The rear of a robot joint is closed by a plastic cap, and spray must not get in between. The housing is a barrel, Ø117 outside and Ø107 inside, cut off at a slant of 15°. Inside the cap a shoulder runs parallel to this rim, 1.3 mm from it, over the outer 2.5 to 3 mm of the rim's width. Its lip surrounds the rim with an inside diameter of 118, measured square to the barrel's axis.

Four M3 screws on Ø96 pull the cap down. They stand inside the barrel and don't cross the rim. The cap is thin and must not bow. Fitters open it for service and need the seal to stay on the housing. Protection is IP54, in a warm, damp glasshouse. Make 3,000 a year.

A slanted cut through a barrel is an ellipse, so the seal can be a flat elliptical ring with no joint in it. Its half axes are 60.7 and 58.6 mm outside, and 55.4 and 53.5 mm inside. It covers the whole rim, about 5 mm wide, and stays inside the cap's lip. The cap's shoulder presses only the outer 2.5 to 3 mm of it; the rest gives the adhesive more hold.

The cap can't press hard without bowing between its screws, which rules out solid rubber. Closed-cell foam 2 mm thick is squeezed into the 1.3 mm gap, by about a third, and follows small errors of cap and rim. Open-cell foam won't do: squeezed so little, it soaks up water and lets it through.

It is die-cut from sheet with an adhesive back, which holds it on the housing when the cap comes off. No screw crosses the rim, so the ring needs no holes.

CAD program (OpenSCAD, mm):

```openscad
// Large cap gasket.

$fn = 240;

barrel = 117;
rear_bore = 107;
RIM_SLANT = 15;
GASKET = 2;

// The slanted rim's edge, an ellipse with the half axes r / cos(RIM_SLANT) and r.
module gasket_edge(r) {
    scale([1 / cos(RIM_SLANT), 1]) circle(r);
}

linear_extrude(GASKET)
    difference() {
        gasket_edge(barrel / 2 + 0.1);
        gasket_edge(rear_bore / 2);
    }
```
